The shaft carries the rotor of a small stepper motor and drives a pinion. Along the axis, z = 0 is the rear face of the rear bearing:

- Bearings, 5 mm bore and 5 mm wide: z 0 to 5 and 26.3 to 31.3. A spring loads them with 16 N along the axis.
- Two toothed steel packs, 7.5 mm bore, 6 mm long: z 8.75 to 14.75 and 16.25 to 22.25. One goes on from each end. They must not slip or move along.
- Ring magnet, 9 mm bore, 1.5 mm thick, magnetised along the axis, between the packs. Its flux must go out through the packs and not back through the shaft.
- Pinion with a 4.985 mm blind bore, 8 mm deep, pressed on, its mouth against the front bearing at z = 31.3.

Worst torque is 0.375 N m, at up to 200 rpm. The air gap is only 0.08 mm, so the rotor must run true. Yearly need: 20,000.

A magnetic shaft would short the magnet, so this one is stainless 303. It is turned from bar, knurled, and ground on the journals, since the rotor's trueness starts there.

The journals are 5.005 mm, tight in the bearings' inner rings. The front one runs on as the pinion's seat, so both are ground in one pass and stay in line. The shaft ends at z = 38.8, which leaves 0.5 mm to the bottom of the pinion's bore. Torsion is low: 16 × 375 / (π × 5³) = 15 MPa.

Between the bearings the shaft is 7.58 mm and knurled, 0.08 mm tight in the packs. Its ends, at z = 5 and 26.3, are the bearings' shoulders.

A collar 8.95 mm across and 1.5 mm long starts at z = 14.75. It centres the magnet with 0.05 mm for glue, and it stops a pack from each side, so the presses need no depth gauge.

CAD program (FreeCAD, mm):

```python
"""Motor shaft. The front journal runs on as the pinion's seat; the collar centres the magnet and stops a pack from each end."""

import FreeCAD as App
import Part
from FreeCAD import Vector

KNURL = 0.08  # knurled seats
K5 = 0.005
GLUE = 0.05  # under the magnet
SMALL_EDGE = 0.2
STRIP = 0.5  # laminations
REAR_L = 9
HUB_SPIGOT = 1.2
SEAT_DEPTH = 7.5
WAVE_FITTED = 0.7
STATOR_COUNT = 34
STACK = STATOR_COUNT * STRIP  # the stator's height, within half a sheet; the spring at the rear bearing takes up the difference
ROTOR_COUNT = 12
ROTOR_BORE = 7.5
PACK = ROTOR_COUNT * STRIP
ROTOR_CLEAR = 0.75  # from the rear pack to the housing behind it; the spring at the rear bearing goes solid before they touch
MAGNET_HOLE = 9
MAGNET_T = 1.5
MOTOR_BEARING = (5, 16, 5)  # 625
PINION_SEAT = 7.5
# Z_ values are heights above the motor's rear face; the shaft's own z = 0 lies at Z_REAR_BEARING
Z_FRONT = REAR_L + STACK
Z_REAR_BEARING = REAR_L - SEAT_DEPTH + WAVE_FITTED
Z_FRONT_BEARING = Z_FRONT + SEAT_DEPTH - MOTOR_BEARING[2]
Z_MAGNET = REAR_L + HUB_SPIGOT + ROTOR_CLEAR + PACK
Z_PINION = Z_FRONT + SEAT_DEPTH  # its sleeve stops on the front bearing's inner ring
MOTOR_SHAFT_L = Z_PINION + PINION_SEAT - Z_REAR_BEARING
MOTOR_SHOULDERS = (MOTOR_BEARING[2], Z_FRONT_BEARING - Z_REAR_BEARING)
MAGNET_SEAT = Z_MAGNET - Z_REAR_BEARING  # where the magnet's collar starts on the motor shaft


def chamfer_ends(cylinder):
    rims = [e for e in cylinder.Edges if isinstance(e.Curve, Part.Circle)]
    return cylinder.makeChamfer(SMALL_EDGE, rims)


journals = chamfer_ends(Part.makeCylinder((MOTOR_BEARING[0] + K5) / 2, MOTOR_SHAFT_L))
# knurled for the packs
pack_seat = chamfer_ends(
    Part.makeCylinder(
        (ROTOR_BORE + KNURL) / 2,
        MOTOR_SHOULDERS[1] - MOTOR_SHOULDERS[0],
        Vector(0, 0, MOTOR_SHOULDERS[0]),
    )
)
collar = Part.makeCylinder((MAGNET_HOLE - GLUE) / 2, MAGNET_T, Vector(0, 0, MAGNET_SEAT))

result = journals.fuse(pack_seat).fuse(collar).removeSplitter()
Part.show(result)
```
